Water jets must stay out of the resolver's room at the back of a robot motor, which this cover closes; it comes off only when the resolver is set, and 12,000 are needed a year. Seen from the shaft's axis, the housing's rear rim is 59 mm wide and 70 high, widens to 70 within y ±13.6, and has M3 threads at x/y ±30.4/±24.5, in lugs of radius 3.4 that stand out at its sides; its two lower corners are cut off, from x ±21 at the bottom to y -27 at the sides. On it lies a sponge gasket 2 mm thick, to be squeezed to 1.3 and no further, which takes about 130 N. The spinning shaft's end stands 1.5 mm out of the rim, and recesses in the room's side walls, out to x ±32.2 and y ±10.6 with corners of radius 1.6, can locate the cover.

Each screw needs only 130/4 = 33 N for the gasket, so stiffness between the screws and a right squeeze matter more than strength. The cover is die-cast in A380 to its final size, with 3° of draft on the raised middle and no machining. Without draft the screw holes and the rim's edges would drag in the die, so they have 2°, which widens the holes, 2.9 mm deep, from 3.4 to 3.6 mm at the outer face and draws the rim in by 0.08 mm there. The studs are therefore 4 mm wide: at 4.4 mm they would overhang the rim's lower corners by 0.04 mm and catch in the die.

A pad 1.3 mm high under each screw ear meets the housing and stops the squeeze at 35 %, if the screw is tightened to no more than 0.4 N m. That clamps with about 0.4/(0.2 × 0.003) = 670 N, 20 times the need, and puts 670/12 = 56 MPa on the pad's 12 mm². The pad lies only outboard of x ±29.5, and a screw at its full 2 kN would load it with 167 MPa, where A380 yields at about 160. At top and bottom the rim is 2.2 mm thick. The middle rises to 4.4 mm and is hollowed by 2.2, which leaves 2 mm of air over the shaft's end.

The ears are only 1.6 mm thick, so low screw heads of 2 mm stay below the raised middle. Two tabs, 20.6 mm wide, reach 1.5 mm into the side recesses with 0.3 mm of play, 0.1 at the rounded corners, and hold gasket and cover in place while the screws go in. Four low studs stand near the corners.

CAD program (CadQuery, mm):

```python
"""Rear cover. x and y are measured from the shaft's axis, y up; z = 0 is the face on the gasket, 1.3 mm behind the housing's rim, and z points away from the motor."""

import math
import cadquery as cq

FRAME = 70
BAND = 42
FLANGE_R = 3.5
EDGE_R = 1.2
ROOT_R = 1
SMALL_R = 0.6
SIDE_DRAFT = 0.6
RECESS_DRAFT = 2
TIE_Y = 17
M3_CLEAR = 3.4
PAD_W = 59
CHANNEL_R = 3.4
LUG_X = 30.4
LUG_Y = 24.5
LUG_R = 3.4
LUG_SLOPE = 25
LUGS = [(i * LUG_X, j * LUG_Y) for i in (1, -1) for j in (1, -1)]
BAY_X = 32.2
BAY_Y = 10.6
GASKET_SQUEEZED = 1.3
COVER_T = 2.2
EAR_T = 1.6
COVER_DRAFT = 3
RIM_DRAFT = 2  # of the rim's edges and the screw holes
COVER_EDGE_R = 0.7
DOME_D, DOME_FLATS, DOME_H, FOOT_D, FOOT_X, FOOT_Y = 66, 60.6, 2.2, 4, 24, 29
TAB_T, TAB_H, TAB_PLAY = 1.7, 2.8, 0.3


def tan(degrees):
    return math.tan(math.radians(degrees))


def polar(radius, degrees):
    return radius * math.cos(math.radians(degrees)), radius * math.sin(math.radians(degrees))


def mirrored(half):
    """A closed outline from its right half."""
    return half + [(-x, y) for x, y in reversed(half) if x]


def lug_outline():
    """The lug of one cover screw, on the upper right."""
    x, y = polar(LUG_R, 90 - LUG_SLOPE)
    inner = FOOT_X
    run = LUG_X + x - inner
    under = polar(LUG_R, RECESS_DRAFT - 90)
    middle = polar(LUG_R, (RECESS_DRAFT - LUG_SLOPE) / 2)
    return (
        cq.Workplane()
        .moveTo(LUG_X + under[0], LUG_Y + under[1])
        .threePointArc((LUG_X + middle[0], LUG_Y + middle[1]), (LUG_X + x, LUG_Y + y))
        .lineTo(inner, LUG_Y + y + run * tan(LUG_SLOPE))
        .lineTo(inner, LUG_Y + under[1] - (LUG_X - inner) * tan(RECESS_DRAFT))
        .close()
    )


def fourfold(body):
    return body.mirror("YZ", union=True).mirror("XZ", union=True)


def rear_outline():
    """The housing's rear rim without its lugs. It runs on over the four grooves through which a key reaches the housing's own screws."""
    half, shelf, corner = FRAME / 2, TIE_Y - CHANNEL_R, PAD_W / 2 - BAND / 2
    step = [(half, shelf), (LUG_X + LUG_R, LUG_Y), (PAD_W / 2, LUG_Y)]
    right = [(0, -half), (BAND / 2, BAND / 2 * tan(SIDE_DRAFT) - half), (PAD_W / 2, corner - half - 0.5), *[(x, -y) for x, y in reversed(step)], *step, (PAD_W / 2, half)]
    outline = cq.Wire.makePolygon([cq.Vector(x, y, 0) for x, y in mirrored(right)], close=True)
    corners = [v for v in outline.Vertices() if abs(v.X) > 1 and (abs(v.Y) > LUG_Y + 1 or abs(v.X) > half - 0.01)]
    return cq.Workplane(obj=outline.fillet2D(EDGE_R, corners)).toPending()


def dome_outline(inset=0.0):
    r, y = DOME_D / 2 - inset, DOME_FLATS / 2 - inset
    x = math.sqrt(r**2 - y**2)
    dome = (
        cq.Workplane()
        .moveTo(x, -y)
        .threePointArc((r, 0), (x, y))
        .lineTo(-x, y)
        .threePointArc((-r, 0), (-x, -y))
        .close()
        .val()
    )
    return cq.Workplane(obj=dome.fillet2D(FLANGE_R, dome.Vertices())).toPending()


def cover_blank():
    """A straight slab under z = 0 with the cover's outline."""
    return rear_outline().extrude(-1).union(fourfold(lug_outline().extrude(-1)))


def drafted_plate(blank, thickness):
    """A plate on z = 0 whose edges draw in toward its outer face."""
    outline = blank.faces(">Z").wires().val()
    outer = outline.offset2D(-thickness * tan(RIM_DRAFT), "intersection")[0]
    return cq.Workplane(obj=cq.Solid.makeLoft([outline, outer.translate(cq.Vector(0, 0, thickness))], True))


dome = dome_outline().extrude(COVER_T + DOME_H - EAR_T, taper=COVER_DRAFT).translate((0, 0, EAR_T))
cover = drafted_plate(cover_blank(), EAR_T).union(dome)
dome_foot = cover.faces("|Z").faces(">Z[-2]").val().innerWires()[0]
cover = cover.newObject(dome_foot.Edges()).fillet(SMALL_R)

rim = (
    cover_blank()
    .intersect(cq.Workplane().box(PAD_W, FRAME, 4))
    .cut(cq.Workplane().pushPoints(LUGS).circle(LUG_R - 0.2).extrude(2, both=True))
)
cover = cover.union(drafted_plate(rim, COVER_T))

feet = (
    cq.Workplane("XY", origin=(0, 0, COVER_T))
    .rarray(2 * FOOT_X, 2 * FOOT_Y, 2, 2)
    .circle(FOOT_D / 2)
    .extrude(DOME_H, taper=COVER_DRAFT)
)
cover = cover.union(feet).faces(">Z").edges().fillet(COVER_EDGE_R)

cover = (
    cover.cut(dome_outline(COVER_T + 0.5).extrude(DOME_H, taper=2 * COVER_DRAFT))
    .faces(cq.selectors.NearestToPointSelector((0, 0, DOME_H)))
    .edges()
    .fillet(ROOT_R)
)

# two tabs that find the bays
tab_x = BAY_X - TAB_PLAY - (TAB_T - 0.2) / 2
tab = cq.Sketch().rect(TAB_T - 0.2, 2 * (BAY_Y - TAB_PLAY)).vertices().fillet(COVER_EDGE_R)
tabs = cq.Workplane().pushPoints([(-tab_x, 0), (tab_x, 0)]).placeSketch(tab).extrude(-TAB_H, taper=COVER_DRAFT)
cover = (
    cover.union(tabs)
    .edges()
    .filter(
        lambda e: abs(e.Center().z) < 0.01
        and DOME_D / 2 - COVER_T - 0.45 < abs(e.Center().x) < BAY_X
        and abs(e.Center().y) < BAY_Y
    )
    .fillet(SMALL_R)
)

# the screws clamp through these
pad_r = LUG_R - 0.2
chord = math.sqrt(pad_r**2 - (LUG_X - PAD_W / 2) ** 2)
pad = (
    cq.Workplane()
    .moveTo(PAD_W / 2, LUG_Y - chord)
    .threePointArc((LUG_X + pad_r, LUG_Y), (PAD_W / 2, LUG_Y + chord))
    .close()
    .val()
)
pad = cq.Workplane(obj=pad.fillet2D(SMALL_R, pad.Vertices())).toPending()
cover = cover.union(fourfold(pad.extrude(-GASKET_SQUEEZED, taper=2 * COVER_DRAFT)))

# cored from outside, so they widen outward
hole_l = GASKET_SQUEEZED + EAR_T
hole = cq.Solid.makeCone(M3_CLEAR / 2, M3_CLEAR / 2 + hole_l * tan(RIM_DRAFT), hole_l)
holes = cq.Workplane("XY", origin=(0, 0, -GASKET_SQUEEZED)).pushPoints(LUGS).eachpoint(lambda loc: hole.moved(loc), True)
cover = cover.cut(holes)

result = cover
```
